The lifting frame of a grooming table swings about this shaft through 46 degrees. Measured from the middle, the frame's two plain bushes, bored 16 H7, lie from 141.5 to 161.5 mm on each side, and the base's two supports, bored 16.1 mm, lie from 163 to 192 mm. The frame pushes sideways on the shaft with 7 kN, shared by the bushes. The shaft must be held endwise without drawing the supports together, since that would pinch the frame. It may reach 230 mm from the middle on each side. Splashes and hair get everywhere. One goes into each table, 2,000 a year.

The bushes and supports almost touch, so the shaft is loaded over a short lever. From a bush's middle to its support's face is 11.5 mm, and 3,500 N x 11.5 mm gives about 100 MPa at 15.95 mm diameter. C45 steel carries that easily.

The running fit matters more. The shaft is turned, then ground to 15.95 mm, which leaves room for 8 µm of zinc inside a 16 H7 bore.

Each end steps down to an M12 stud 15 mm long. The shoulders are 193 mm from the middle, 1 mm outside the supports, so nuts and washers tighten against the shaft and leave the supports free. A relief, 9.5 mm across and 2 mm long, lets the thread run out before the shoulder. Chamfers of 0.5 mm on the shoulders help the shaft through the bushes.

The model, in FreeCAD:

```python
"""Hinge shaft. An M12 stud at each end."""

import FreeCAD as App
import Part
from FreeCAD import Vector

RAIL = (25, 50, 2)
RAIL_Y = 190
RAIL_MID = RAIL_Y - RAIL[0] / 2
PIVOT_M = 12
POST_BOSS_L = 29
HINGE_BUSH_BORE = 16
SHAFT_D = HINGE_BUSH_BORE - 0.05  # ground, with room for its zinc
POST_BOSS_Y = RAIL_MID - POST_BOSS_L / 2
SHOULDER_Y = POST_BOSS_Y + POST_BOSS_L + 1  # the nuts lock on the shoulders at 25 Nm, and don't draw the posts together
STUD_L, RELIEF_D, RELIEF_L, SHOULDER_CHAMFER = 15, 9.5, 2, 0.5
STUD_CHAMFER = 1.2


shaft = Part.makeCylinder(SHAFT_D / 2, 2 * SHOULDER_Y, Vector(0, 0, -SHOULDER_Y))
rims = [e for e in shaft.Edges if isinstance(e.Curve, Part.Circle)]
shaft = shaft.makeChamfer(SHOULDER_CHAMFER, rims)

relief = Part.makeCylinder(RELIEF_D / 2, RELIEF_L, Vector(0, 0, SHOULDER_Y))
thread = Part.makeCylinder(PIVOT_M / 2, STUD_L - RELIEF_L, Vector(0, 0, SHOULDER_Y + RELIEF_L))
tip = [
    e
    for e in thread.Edges
    if isinstance(e.Curve, Part.Circle) and e.CenterOfMass.z > SHOULDER_Y + STUD_L - 0.01
]
stud = relief.fuse(thread.makeChamfer(STUD_CHAMFER, tip))

result = shaft.multiFuse([stud, stud.mirror(Vector(0, 0, 0), Vector(0, 0, 1))]).removeSplitter()
Part.show(result)
```
